Two round rails carry the whole front of a simulator cockpit, and each needs a holder on the front end of the seat frame. The frame's side tube is 38.1 mm square with a 1.6 mm wall, and its open end faces forward. The rail is a steel tube of 25.4 mm outside and 19.4 mm inside diameter, on the same axis. It enters from the front and is left unpainted there. Its rear end must stop 18 mm behind the frame tube's end face, and the holder's mouth is 40 mm ahead of that face.

At the mouth the rail brings 176 Nm of bending in the vertical plane, reversing in use. The joint must have no play, conduct to earth, and release with a hexagon key so that the rail can be replaced. The holder itself may be fixed for good. Production is 200 a year.

Play is the danger in a reversing cantilever, so the rail is both deeply seated and clamped. The bore is 25.5 mm over 58 mm. It then narrows to 20 mm, which stops the rail.

An 8 mm flange, 38.1 mm square, is welded all round the frame tube. A 34.6 mm spigot, 22 mm long, enters the tube and surrounds the rail's inner end.

Ahead of the flange is a 44.45 mm collar. A lengthwise slit below and a cross cut free one side of it, and two M6 screws draw that side on to the rail. The other side stays whole from top to bottom. At the cut it has about 3400 mm³ left, so even the full 176 Nm gives only 52 MPa.

The piece is turned and bored from S355 bar. The flange is then milled square and the collar drilled, tapped and slit. The bare bore carries the earth.

The part in FreeCAD (millimetres):

```python
"""Rail socket."""

import FreeCAD as App
import Part
from FreeCAD import Vector

TUBE = 25.4
CLEAR = {3: 3.4, 4: 4.5, 5: 5.5, 6: 6.6, 8: 9}
LEAD_IN = 0.5
PLUG_PLAY = 0.3
FRAME_TUBE = 38.1
FRAME_WALL = 1.6
FRAME_R = 3
COLLAR, COLLAR_LENGTH, SOCKET_FLANGE, SOCKET_SPIGOT = 44.45, 32, 8, 22
RAIL_SEAT = TUBE + 0.1
RAIL_DEPTH = 58
SOCKET_THROUGH = 20
COLLAR_CUT, COLLAR_SLIT, COLLAR_SCREWS, COLLAR_SCREW_DROP, COLLAR_SEAT = 30, 3.175, (7.5, 21.5), 17.5, 7
SLIT = 2
COUNTERBORE = 11
X, Z = Vector(1, 0, 0), Vector(0, 0, 1)


def rod(d, start, end, point):
    """A round feature along x, measured from a point."""
    return Part.makeCylinder(d / 2, end - start, point + X * start, X).rotated(point, X, 90)


def block(x0, x1, y0, y1, z0, z1):
    return Part.makeBox(x1 - x0, y1 - y0, z1 - z0, Vector(x0, y0, z0))


def turned(profile):
    """Revolves a list of (diameter, z) about z."""
    points = [Vector(0, -d / 2, z) for d, z in profile]
    return Part.Face(Part.makePolygon(points + points[:1])).revolve(Vector(0, 0, 0), Z, 360)


SOCKET_FIT = FRAME_TUBE - 2 * FRAME_WALL - PLUG_PLAY
COLLAR_SCREW_PLACES = [Vector(COLLAR_SEAT, -COLLAR_SCREW_DROP, z) for z in COLLAR_SCREWS]


def make_rail_socket():
    """The square flange is welded all round the frame's tube. A cross cut frees one side of the collar, and two screws draw it on to the rail;
    the other side stays whole from top to bottom, and carries the bending.
    z runs to the rear from the collar's mouth, so the frame tube's end face lies at z = 40; y is up."""
    c, flange = LEAD_IN, COLLAR_LENGTH + SOCKET_FLANGE
    end = flange + SOCKET_SPIGOT
    socket = turned([(0, 0), (COLLAR - 2 * c, 0), (COLLAR, c), (COLLAR, COLLAR_LENGTH), (SOCKET_FIT, COLLAR_LENGTH), (SOCKET_FIT, end - c), (SOCKET_FIT - 2 * c, end), (0, end)])
    square = block(-FRAME_TUBE / 2, FRAME_TUBE / 2, -FRAME_TUBE / 2, FRAME_TUBE / 2, COLLAR_LENGTH, flange)
    square = square.makeFillet(FRAME_R, [e for e in square.Edges if e.BoundBox.ZLength > SOCKET_FLANGE / 2])
    socket = socket.fuse(square).removeSplitter()
    socket = socket.cut(turned([(0, 0), (RAIL_SEAT + 2 * c, 0), (RAIL_SEAT, c), (RAIL_SEAT, RAIL_DEPTH), (SOCKET_THROUGH, RAIL_DEPTH), (SOCKET_THROUGH, end), (0, end)]))
    cross = block(-COLLAR_SLIT / 2, COLLAR, -COLLAR, COLLAR, COLLAR_CUT - SLIT / 2, COLLAR_CUT + SLIT / 2)
    slit = block(-COLLAR_SLIT / 2, COLLAR_SLIT / 2, -COLLAR, 0, 0, COLLAR_CUT - COLLAR_SLIT / 2 + SLIT / 2)
    socket = socket.cut(cross.fuse(slit).removeSplitter())
    for screw in COLLAR_SCREW_PLACES:
        socket = pinch_hole(socket, screw, COLLAR_SEAT, COLLAR)
    return socket


def pinch_hole(body, screw, gap, reach):
    """Counterbored and clear on the head's side of a slit, tapped beyond it."""
    body = body.cut(rod(6, -reach, -gap, screw))
    body = body.cut(rod(CLEAR[6], -gap, reach, screw))
    return body.cut(rod(COUNTERBORE, 0, reach, screw))


result = make_rail_socket()
Part.show(result)
```
